A battery string of up to 83 V has its terminals along a lane in a steel tray, and a dropped lead or loose terminal must not touch the steel under or over that lane. Taking the tray's centre as datum, the lane's floor is free for 20.55 mm to each side and 229.95 mm to each end, and a touch-proof fuse holder with a 24 by 80 mm body and feet 14 mm wide and 108 mm long overall stands on the bare floor, centred 102 mm toward the front. The same piece goes on the cover's underside above, where 3.9 mm is free over passing bars, so two go in each pack and 6,000 are needed a year.

A film is enough, since it only has to separate, not carry. I take 0.5 mm flame-retardant polycarbonate with adhesive backing, cut on a steel-rule die, which wants a flat shape with round corners of 2 mm.

At 40 by 444 mm it leaves 0.55 mm at each side of the lane and about 8 mm at each end, so it can be laid by hand without riding up on the steel. On the cover it leaves 3.4 mm for the bars. The 8 mm left bare at each end would let a loose terminal touch steel, so polyester tape 12 mm wide closes them, on the floor and on the cover, and laps 4 mm onto the film. A longer film won't do, as the wall behind the tray has a flange that reaches 5.8 mm in over the lane's rear end, only 0.5 mm below the cover. That flange is bare steel too, and I ask its designer for 50 mm of the same tape across the lane, folded round the flange's edge with 8 mm underneath.

The fuse holder's nuts would slacken if its feet stood on plastic that creeps. A window 110 mm long lets it stand on steel. At 26 mm wide throughout, it would bare 6 mm of floor on each side of the narrower feet, where a loose terminal can touch steel. So it is 26 mm wide only over the middle 82 mm and narrows to 16 mm at the feet, which leaves 1 mm clear beside body and feet and at the feet's ends. The nuts on the feet are bare steel too, and I ask the tray's designer for an insulating cap for an M4 nut on each.

The same window on the cover would bare steel over the lane, 110 mm long and up to 26 mm wide, and a touch-proof holder below doesn't keep a loose terminal off it. There the piece cut out of the window is stuck back into it, which leaves only the knife's slit, so the cutter delivers that piece with the film, its adhesive still covered.

The bars are bare steel over the lane too, and nearer to the terminals than the cover is. The film can't cover them, so I ask their designer for a heat-shrink sleeve 50 mm long on each, where it crosses the lane. Even with a wall of 1 mm the sleeve stays 2.4 mm below the cover's film.

CAD program (OpenSCAD, mm):

```openscad
// Insulator.

$fn = 96;

INSULATOR = [40, 444, 0.5];
DIE_CUT_R = 2;
HOLDER = [24, 80, 32];
HOLDER_Y = 102;
FOOT_L = 14;
BODY_WINDOW = [HOLDER[0] + 2, HOLDER[1] + 2];  // in the insulator, so that the holder stands on steel
FEET_WINDOW = [FOOT_L + 2, HOLDER[1] + 2 * FOOT_L + 2];  // narrower, to keep the floor beside the feet covered

// Rounds the outer and the inner corners of a profile
module die_cut() {
    offset(r = DIE_CUT_R) offset(delta = -DIE_CUT_R)
        offset(r = -DIE_CUT_R) offset(delta = DIE_CUT_R)
            children();
}

// On the cover the piece cut out here is stuck back in
module window() {
    translate([0, HOLDER_Y])
        die_cut() {
            square(BODY_WINDOW, center = true);
            square(FEET_WINDOW, center = true);
        }
}

linear_extrude(INSULATOR[2])
    difference() {
        die_cut() square([INSULATOR[0], INSULATOR[1]], center = true);
        window();
    }
```
